In this servo motor's rotor, eight steel poles with magnets between them are threaded on eight rods. A plate at each end ties the rods to the shaft. Measure from the shaft axis and from the face toward the poles.
- Shaft seat: 27.05 diameter.
- Rods: on a 60 circle, evenly spaced, 6 thick, with 4.46 tenons that are riveted over outside. Nothing may stand proud.
- Each rod end pulls outward with up to 450 N at 3000 rpm; the pair of plates passes on 18 N m.
- Neighbouring poles have opposite polarity, and the plate touches them all.
- The rotor must pass through an 80 bore.
- The rotor is balanced to G2.5 at 3000 rpm by drilling the plates: at most 15 g mm of imbalance may remain at each.
- 40,000 a year.

Ordinary steel would short every north pole to its neighbour, so the plate is stainless 304. It is blanked 76 mm across, 2 mm clear of the stator's bore all round, then bored and reamed.

The 27 mm bore is shrunk on with 0.05 mm of interference. Counting only the 90 MPa at which the bore begins to yield, one plate holds 90 × 340 mm² × 0.12 × 13.5 mm = 50 N m, far above 18.

The rod holes are 4.5 mm, with a 0.3 chamfer inside to clear the rods' shoulders. A 90° countersink, 1 mm deep, takes the riveted ends flush.

Between the rods are eight shallow pits, 5 across, which start the balancer's drill on a 62 circle. An 8 mm drill with a 118° point, stopped with its tip 4 mm deep, removes about 25 g mm there, and the 5 mm thickness still leaves 1 mm under it. Neighbouring pits drilled together take out at least 60 g mm in any direction. How much an undrilled rotor needs is not yet known; the first ones must be measured against that 60.

The part in FreeCAD (millimetres):

```python
"""End plate."""

import FreeCAD as App
import Part
from FreeCAD import Vector
import math

LEAD_IN = 0.5
SMALL_LEAD = 0.3
POLES = 8
ROD_PCD = 60
TENON_D = 4.5
RIVET_H = 1
PLATE_D, PLATE_T, PLATE_BORE = 76, 5, 27  # the steel shaft stays 2 mm from the poles' roots
BALANCE_PCD, BALANCE_D, BALANCE_DEPTH = 62, 5, 1  # starts for the balancer's drill


def polar(radius, angle, z=0):
    a = math.radians(angle)
    return Vector(radius * math.cos(a), radius * math.sin(a), z)


def circle_of(pcd, count, start=0):
    return [polar(pcd / 2, start + 360 * k / count) for k in range(count)]


ROD_HOLES = circle_of(ROD_PCD, POLES)
BALANCE_HOLES = circle_of(BALANCE_PCD, POLES, 180 / POLES)


def discs(places, diameter, thickness, z=0):
    return [Part.makeCylinder(diameter / 2, thickness, p + Vector(0, 0, z)) for p in places]


def flat_ring(outside, bore, thickness):
    return Part.makeCylinder(outside / 2, thickness).cut(Part.makeCylinder(bore / 2, thickness))


def circles(shape, diameter):
    return [e for e in shape.Edges
            if isinstance(e.Curve, Part.Circle) and abs(e.Curve.Radius - diameter / 2) < 1e-4]


plate = flat_ring(PLATE_D, PLATE_BORE, PLATE_T)
plate = plate.makeChamfer(LEAD_IN, circles(plate, PLATE_BORE))
plate = plate.cut(discs(ROD_HOLES, TENON_D, PLATE_T))
plate = plate.makeChamfer(SMALL_LEAD, [e for e in circles(plate, TENON_D) if e.Curve.Center.z < PLATE_T / 2])
plate = plate.makeChamfer(RIVET_H, [e for e in circles(plate, TENON_D) if e.Curve.Center.z > PLATE_T / 2])
plate = plate.cut(discs(BALANCE_HOLES, BALANCE_D, BALANCE_DEPTH, PLATE_T - BALANCE_DEPTH))

result = plate
Part.show(result)
```
